Two 6002 ball bearings carry the front of a milling spindle and must have no axial play, because spiral cutters push and pull. A spacer is needed between their inner rings.

- The inner rings have a 15 mm bore and are 20.4 mm across.
- The spindle's journal measures 15.008 mm.
- The outer rings are held apart by a steel spacer 5 mm long, with a 28 mm bore.
- A disc pressed on the spindle pushes the inner rings together until they stop on the inner spacer.
- A pair of bearings typically has 0.08 mm of end play between its rings, and this varies from pair to pair. The play must be closed, and the rings then drawn 0.02 mm further.
- The preload must hold when the bearings warm by 50 K.
- Speed is up to 25,000 rpm.
- 20,000 spindles are built a year, at benches.

The length of this ring sets the preload. From the outer spacer's 5 mm I take the 0.08 mm of end play and the 0.02 mm of preload, which gives 4.9 mm. Because the play varies, the rings are ground in steps of length, and the fitter picks one to suit each measured pair.

I turn it from C45 tube and grind the end faces. They must be parallel, or they would tilt the bearing rings. Steel grows with heat like the outer spacer, so warming hardly changes the difference in length.

The 15.05 mm bore slides over the journal with 0.04 mm of clearance, since only the ends have work to do. The outside is 19.5 mm. It stays 0.45 mm inside the inner rings' edge, so the spacer presses on nothing but those rings, and still has 121 mm2 of face.

The model, in CadQuery:

```python
"""Inner spacer."""

import cadquery as cq

SPACER_L, PRELOAD = 5, 0.1  # the inner spacer is picked shorter by the pair's measured end play and 0.02
INNER_SPACER = (SPACER_L - PRELOAD, 19.5, 15.05)

length, d, bore = INNER_SPACER

result = cq.Workplane("YZ").circle(d / 2).circle(bore / 2).extrude(length)
```
